Six identical gears go into each two-stage planetary gearhead, three to a stage, which makes 6,000 a year.

Each turns on a hardened 3 mm pin, 7.5 mm from the gearhead's axis. It meshes inward with a 12-tooth sun, profile shift +0.3, whose roots measure 5.05 mm. Outward it meshes with a fixed 48-tooth ring, whose roots measure 24.95 mm and tips 23.2 mm. All are module 0.5, 20 degrees, with teeth thinned by 0.04 mm for backlash.

Measured from the carrier's face, the pin's cylinder ends at 5.5 mm, and a loose thrust ring lies at 6.3 mm. The gear must run freely between the two faces.

The faster stage turns the gears at about 2,240 rpm on their pins. The slower one loads them hardest: when the machine jams, 31 N at each mesh and 62 N on the pin. They run both ways and are greased once, for life.

At 6,000 a year, a press tool can be shared by enough gears to make sense, so these are pressed and sintered steel. The die wants one outline from face to face, and the gear has no hub or step. The pores hold oil, which feeds the pin as the gear runs.

The tooth count follows from the neighbours: (48 - 12) / 2 = 18. The shift is -0.3, to balance the sun's +0.3 at 7.5 mm centres. Tips measure 9.7 mm and clear the roots of sun and ring by 0.125 mm. Thinning the teeth by 0.04 mm gives 0.08 mm of backlash in each mesh.

The gear is 6 mm wide, which leaves 0.3 mm of end play. Its bore is 3.05 mm, for 0.05 mm of running clearance. In a jam the pin presses on it with 62 / (3 x 5.2) = 4 MPa. Between bore and tooth roots there is 2.2 mm of wall, enough to fill evenly with powder.

The model, in CadQuery:

```python
"""Planet."""

from math import acos, cos, degrees, pi, radians, sin, tan
import cadquery as cq

SLIP = 0.05
PRESSURE, BACKLASH = radians(20), 0.04          # each tooth is thinned so much: twice this in a mesh
MODULE, SHIFT = 0.5, 0.3                        # suns +, planets and ring -
PLANET_Z = 18
PLANET_L = 6
PIN_D = 3


def polar(r, angle):
    return r * cos(radians(angle)), r * sin(radians(angle))


def tip_d(module, teeth, shift=0):
    return module * (teeth + 2 + 2 * shift)


def gear_outline(module, teeth, shift=0, root=None, tip=None, thinned=BACKLASH):
    """Involute spur teeth, one of them on +x; root and tip are radii."""
    pitch = module * teeth / 2
    base = pitch * cos(PRESSURE)
    tip = tip or tip_d(module, teeth, shift) / 2
    root = root or tip - 2.25 * module
    thick = module * (pi / 2 + 2 * shift * tan(PRESSURE)) - thinned
    low = max(base, root)

    def half(r):
        roll = acos(base / r)
        return degrees(thick / 2 / pitch + tan(PRESSURE) - PRESSURE - tan(roll) + roll)

    radii = [low + (tip - low) * (i / 4) ** 1.5 for i in range(5)]
    step, foot = 360 / teeth, half(low)
    outline = cq.Workplane("XY").moveTo(*polar(root, -foot))
    for a in (n * step for n in range(teeth)):
        rising = [polar(r, a - half(r)) for r in radii]
        falling = [polar(r, a + half(r)) for r in reversed(radii)]
        if root < base:
            outline = outline.lineTo(*rising[0])
        outline = (
            outline.spline(rising[1:], includeCurrent=True)
            .threePointArc(polar(tip, a), falling[0])
            .spline(falling[1:], includeCurrent=True)
        )
        if root < base:
            outline = outline.lineTo(*polar(root, a + foot))
        outline = outline.threePointArc(
            polar(root, a + step / 2), polar(root, a + step - foot)
        )
    return outline.close()


hole = PIN_D + SLIP

# A tooth gap lies on +x and on -x.
result = (
    gear_outline(MODULE, PLANET_Z, -SHIFT)
    .extrude(PLANET_L)
    .rotate((0, 0, 0), (0, 0, 1), 180 / PLANET_Z)
    .faces(">Z")
    .workplane(origin=(0, 0, 0))
    .hole(hole)
)
```
